- Carries the chain wheel of a 250 kg hoist and turns it from the last gear, at 65 rpm.
- Positions run from the middle of the chain wheel, positive toward the gears.
- Bearing 6001: -21.5 to -13.5 mm, then a loose spacer. Bearing 6004: 21 to 33 mm.
- Chain wheel: -11 to 11 mm, bored for an involute spline of module 0.7, 24 teeth, 25 degrees; the bore inside its teeth is 15.8 mm.
- Seal sleeve, bore 19.99 mm, pressed on: 11 to 21 mm.
- Gear: 33 to 55 mm, bore 20 mm, key 6 x 6 x 20 mm.
- A closed cap ends the room at -25.5 mm. At 60 mm another gear passes 11 mm from the axis.
- The shaft is pushed in from the gear end, through the chain wheel.
- At the overload clutch's limit: 73 N m, and 3,820 N of chain pull at 0 mm.
- Grease at the gears; damp and dust at the chain. 2,000 a year.

It goes in from one side, so no diameter may grow toward the nose: 20 mm for gear, bearing and sleeve, 18.2 over the spline, 12 at the small bearing. I turn it from 16MnCr5, hob the spline, case-harden it and grind the seats between centres, for which both ends have centre holes.

The spline is cut only from -11 to 3 mm. Torque of 73 N m puts 73,000 / 8.5 = 8,600 N on flanks of 24 x 1.2 x 13 = 374 mm², or 23 N/mm², so the wheel's full width isn't needed. Behind it a neck gives the hob room to run out before the 20 mm seat.

That neck is 15 mm, just below the spline's root, and is the weakest section: 16 x 73,000 / (π x 15³) = 110 N/mm² of torsion, with bending on top. Its corners therefore have a radius of 1 mm.

Circlip grooves outside the small bearing and the gear keep everything in place. The shaft ends 1 mm short of the cap.

CAD program (FreeCAD, mm):

```python
"""Output shaft. Grooves DIN 471 at both ends, and seats for bearings 6001 and 6004."""

import math
import FreeCAD as App
import Part
from FreeCAD import Vector

SIDES = (-1, 1)
UP = Vector(0, 0, 1)
RIGHT = Vector(1, 0, 0)
SEAT = 0.01
SLIDE = 0.04  # a shaft under its hole
SECOND_Y = (39, 55)
NOSE_BEARING_Y = -21.5
SPLINE_MODULE = 0.7
SPLINE_TEETH = 24
SPLINE_ANGLE = 25
SPLINE_END = 3
RUN_OUT = SPLINE_END + 10.5
CENTRE_HOLE = 2.5
CHAIN_WHEEL_W = 22


def polar(radius, angle):
    return Vector(radius * math.cos(math.radians(angle)), radius * math.sin(math.radians(angle)), 0)


def lean(depth, angle):
    return abs(depth) * math.tan(math.radians(angle))


def outline(corners):
    """A polygon of (x, z) or (x, z, corner radius); only square corners are rounded."""
    points = [Vector(c[0], 0, c[1]) for c in corners]
    ends = []
    for i, (corner, (_, _, *radius)) in enumerate(zip(points, corners)):
        if radius:
            a = (points[i - 1] - corner).normalize() * radius[0]
            b = (points[(i + 1) % len(points)] - corner).normalize() * radius[0]
            ends.append((corner + a, corner + (a + b) * (1 - math.sqrt(0.5)), corner + b))
        else:
            ends.append((corner,))
    edges = []
    for i, corner in enumerate(ends):
        edges.append(Part.LineSegment(ends[i - 1][-1], corner[0]).toShape())
        if len(corner) == 3:
            edges.append(Part.Arc(*corner).toShape())
    return Part.Face(Part.Wire(edges))


def turn(*profile):
    """Revolves a profile of (diameter, z) or (diameter, z, corner radius) about z."""
    return outline([(d / 2, *rest) for d, *rest in profile]).revolve(Vector(), UP, 360)


def shaft(start, *steps, edge=0.5, reliefs=(), leads=()):
    """Turns steps of (diameter, end), with both ends chamfered; the shoulders at reliefs get an undercut DIN 509 E, those at leads a lead-in."""
    (first, _), (last, end) = steps[0], steps[-1]
    profile = [(0, start), (first - 2 * edge, start), (first, start + edge)]
    for (before, z), (after, _) in zip(steps, steps[1:]):
        small, large, way = min(before, after), max(before, after), 1 if after > before else -1
        root = [(small, z - 2 * way), (small - 0.4, z - 1.2 * way), (small - 0.4, z, 0.4)] if z in reliefs else [(small, z)]
        rim = [(large - 0.8, z), (large, z + 1.1 * way)] if z in leads else [(large, z)]
        profile += (root + rim)[::way]
    profile += [(last, end - edge), (last - 2 * edge, end), (0, end)]
    return turn(*profile)


def centre_holes(start, end, depth=CENTRE_HOLE):
    return [Part.makeCone(lean(depth, 30), 0, depth, Vector(0, 0, z), Vector(0, 0, way))
            for z, way in ((start, 1), (end, -1))]


KEYS = {10: (3, 1.8, 1.4), 12: (4, 2.5, 1.8), 15: (5, 3, 2.3), 20: (6, 3.5, 2.8)}  # DIN 6885 by shaft: width, depth in shaft and hub


def key_seat(d, middle, length):
    width, depth, _ = KEYS[d]
    x, r = d / 2 - depth, width / 2
    low, high = middle - length / 2 + r, middle + length / 2 - r
    slot = Part.Wire([
        Part.LineSegment(Vector(x, -r, low), Vector(x, -r, high)).toShape(),
        Part.Arc(Vector(x, -r, high), Vector(x, 0, high + r), Vector(x, r, high)).toShape(),
        Part.LineSegment(Vector(x, r, high), Vector(x, r, low)).toShape(),
        Part.Arc(Vector(x, r, low), Vector(x, 0, low - r), Vector(x, -r, low)).toShape(),
    ])
    return Part.Face(slot).extrude(RIGHT * (depth + 1))


def tip_diameter(module, teeth, shift):
    return module * (teeth + 2 + 2 * shift)


def tooth_gap(module, teeth, shift, angle, backlash):
    """One gap of an involute gear, on +x."""
    pitch, pressure = module * teeth / 2, math.radians(angle)
    base, root, tip = pitch * math.cos(pressure), pitch - module * (1.25 - shift), tip_diameter(module, teeth, shift) / 2 + 0.15
    involute = lambda a: math.tan(a) - a
    half = (math.pi / 2 + 2 * shift * math.tan(pressure) - backlash / module) / teeth + involute(pressure)
    gap = lambda r: 180 / teeth - math.degrees(half - involute(math.acos(min(base / r, 1))))
    radii = [max(base, root) + (tip - max(base, root)) * (k / 4) ** 1.5 for k in range(5)]
    edges = []
    for s, r in zip(SIDES, (tip, root)):  # up one flank, over the tip, down the other, along the root
        flank = []
        if root < base:
            flank.append(Part.LineSegment(polar(root, s * gap(root)), polar(base, s * gap(base))).toShape())
        curve = Part.BSplineCurve()
        curve.interpolate([polar(q, s * gap(q)) for q in radii])
        flank.append(curve.toShape())
        edges += flank[::-s]
        edges.append(Part.Arc(polar(r, -gap(r)), Vector(r, 0, 0), polar(r, gap(r))).toShape())
    return Part.Face(Part.Wire(edges))


def hob(module, teeth, shift, z, angle, backlash):
    """The gaps between the teeth; one of the teeth stands on +x."""
    gap = tooth_gap(module, teeth, shift, angle, backlash).translated(UP * z[0]).extrude(UP * (z[1] - z[0]))
    return [gap.rotated(Vector(), UP, (k + 0.5) * 360 / teeth) for k in range(teeth)]


SECOND_KEY = SECOND_Y[1] - 11

nose, start, end = NOSE_BEARING_Y, -CHAIN_WHEEL_W / 2, SECOND_Y[1]
part = shaft(nose - 3, (12 - SLIDE, nose - 1.1), (11.5, nose), (12 + SEAT, start), (tip_diameter(SPLINE_MODULE, SPLINE_TEETH, 0), RUN_OUT),
             (20 + SEAT, end), (19, end + 1.3), (20 - SLIDE, end + 3), reliefs=(start,), leads=(start,))
part = part.cut(turn((20, SPLINE_END), (15, SPLINE_END, 1), (15, RUN_OUT, 1), (20, RUN_OUT)))  # the hob runs out here
part = part.cut(centre_holes(nose - 3, end + 3))
part = part.rotated(Vector(), UP, 180 / SPLINE_TEETH)  # puts the seam of the turned faces in a tooth gap
part = part.cut(hob(SPLINE_MODULE, SPLINE_TEETH, 0, (start, SPLINE_END + 1), SPLINE_ANGLE, SLIDE))
part = part.cut(key_seat(20, SECOND_KEY, 20))

result = part.removeSplitter()
Part.show(result)
```
